The handle of a vacuum cleaner is two shells, open along the top. Design the piece that closes that opening and carries three thumb keys.

Datum: the shells' top plane is Z 0. It is 32 mm wide and runs from X −1 at its front to X 183.
- Two 2.9 mm screws cross the handle at X 16 and 171, Z −9. The shells' bosses leave a 3 mm gap in the middle.
- The key board, 50 × 22 mm, is centred at X 50 with its upper face at Z −2.7. It has two 2.4 mm holes 42 mm apart, for 2.2 × 6.5 mm screws from below.
- Its plungers, 3.5 mm across, stand at X 38, 50 and 62, reach Z 6.8 and travel 0.25 mm.
- A soft sheet, 44 × 18 × 1 mm, is glued over them to keep dirt out.

A thumb presses here thousands of times. The keys' current-limited wires pass below, and deeper in the same handle run the brush motor's two wires, at 100 V mains.

Closing the handle and holding the keys at the right height are one job, so one moulding does both: flame-retardant ABS with 2 mm walls, open below.

The key end is 7 mm high. That puts the sheet 0.2 mm above the plungers, so they aren't pressed at rest. Each plunger comes up through an 8 mm hole, wide enough for the sheet to dip under the thumb.

Two 5 mm posts hang from the roof to Z −2.7 and locate the board. The thumb pushes the board away from them, so its two screws carry that force.

Two lugs, 3 mm thick, reach down between the shells' bosses. The shells' own screws pass through them, so no screw shows on top.

Behind the last key the strip rises to 14 mm. The rise starts at X 66 and stays below the sheet until past its end at X 72.

The part in CadQuery (millimetres):

```python
"""Top strip."""

from math import atan2, cos, radians, sin, tan
import cadquery as cq

LUG_HOLES = [(16, -9), (171, -9)]
KEYS = (-12, 0, 12)
KEY_BOARD_AT = (50, 0, -4.3)
KEY_BOARD_HOLES = [(-21, 0), (21, 0)]


def inset(row, by):
    z, x0, x1, y, r = row
    return (z, x0 + by, x1 - by, y - by, r - by)


def outline(z, x0, x1, y, r):
    """A rounded rectangle at z, from -y to y."""
    corners = [(x0 + r, -y), (x1 - r, -y), (x1, r - y), (x1, y - r), (x1 - r, y), (x0 + r, y), (x0, y - r), (x0, r - y)]
    points, edges = [cq.Vector(px, py, z) for px, py in corners], []
    for k in range(0, 8, 2):
        start, end, after = points[k], points[k + 1], points[(k + 2) % 8]
        edges.append(cq.Edge.makeLine(start, end))
        edges.append(cq.Edge.makeTangentArc(end, end - start, after))
    return cq.Wire.assembleEdges(edges)


def rod(d, z0, z1, draft):
    """Diameter d at z0, narrowing to z1 by the draft."""
    length = abs(z1 - z0)
    return cq.Workplane(obj=cq.Solid.makeCone(d / 2, d / 2 - length * tan(radians(draft)), length, cq.Vector(0, 0, z0), cq.Vector(0, 0, z1 - z0)))


def pilot(d, z0, z1):
    """A cored hole for a thread-forming screw."""
    return rod(0.8 * d, z0, z1, 0.5)


def smooth(a, b, c):
    """A loft from row a to row c, drawn towards row b."""
    sections = []
    for t in [k / 16 for k in range(17)]:
        row = [(1 - t) ** 2 * p + 2 * t * (1 - t) * q + t ** 2 * s for p, q, s in zip(a, b, c)]
        sections.append(outline(*row))
    return cq.Workplane(obj=cq.Solid.makeLoft(sections))


def body(rows):
    """A smooth solid from its first row (z, x0, x1, y, r) to its last, which rounds off the two rows between."""
    halfway = tuple((a + b) / 2 for a, b in zip(rows[1], rows[2]))
    lower, upper = smooth(rows[0], rows[1], halfway), smooth(halfway, rows[2], rows[3])
    faces = [lower.faces("<Z").val(), upper.faces(">Z").val()]
    for part in (lower, upper):
        faces.extend(part.faces("not %PLANE").vals())
    # each face keeps a surface of its own, so that the sides and corners stay apart
    return cq.Workplane(obj=cq.Solid.makeSolid(cq.Shell.makeShell([face.copy() for face in faces])))


def room(rows, wall):
    """The rows of the room inside a body, open past the first."""
    girth = [(x1 - x0 + 2 * y) / 4 for _, x0, x1, y, _ in rows]
    leans = [0, *(atan2(girth[k] - girth[k + 1], rows[k + 1][0] - rows[k][0]) for k in range(len(rows) - 1)), radians(90)]
    mitres = [(wall * cos((a + b) / 2) / cos((a - b) / 2), wall * sin((a + b) / 2) / cos((a - b) / 2)) for a, b in zip(leans, leans[1:])]
    return [inset((row[0] - drop, *row[1:]), by) for row, (by, drop) in zip(rows, [(wall, 0.5), *mitres[1:]])]


def pillow(x0, x1, y, r, z0, z1, edge):
    """Rows of a drafted block with a round far edge."""
    height, slope = z1 - z0, tan(radians(1.5))
    waist = height * max(1 - 2 * edge / height, 0.1)
    foot, top = (z0, x0, x1, y, r), (z1, x0, x1, y, r)
    return [foot, inset((z0 + waist, x0, x1, y, r), waist * slope), inset(top, height * slope), inset(top, edge)]


TOP_STRIP = [pillow(-2, 170, 15.6, 6, 0, 7, 4), [(0, 66, 183, 16, 6), (5, 76, 182.8, 15.8, 6), (14, 86, 181.5, 15, 6), (14, 100, 172, 7, 6)]]

x0, _, under = KEY_BOARD_AT

strip = body(TOP_STRIP[0]).union(body(TOP_STRIP[1]))
for rows in TOP_STRIP:
    strip = strip.cut(body(room(rows, 2)))

for (x, z), roof in zip(LUG_HOLES, (6, 12.5)):
    length = roof - (z - 4.2)
    less = 2 * length * tan(radians(0.5))
    lug = (
        cq.Workplane("XY", origin=(x, 0, roof))
        .rect(9.2, 3)
        .workplane(offset=-length)
        .rect(9.2 - less, 3 - less)
        .loft(ruled=True)
    )
    strip = strip.union(lug)
    strip = strip.cut(cq.Workplane("XZ", origin=(x, 0, z)).circle(3.2 / 2).extrude(2, both=True))

for x, y in KEY_BOARD_HOLES:
    strip = strip.union(rod(5, 6, under + 1.6, 1).translate((x0 + x, y, 0)))
    strip = strip.cut(pilot(2.2, under + 1.6, 5).translate((x0 + x, y, 0)))

strip = strip.cut(
    cq.Workplane("XY", origin=(x0, 0, 4))
    .pushPoints([(x, 0) for x in KEYS])
    .circle(8 / 2)
    .extrude(4)
)

result = strip
```
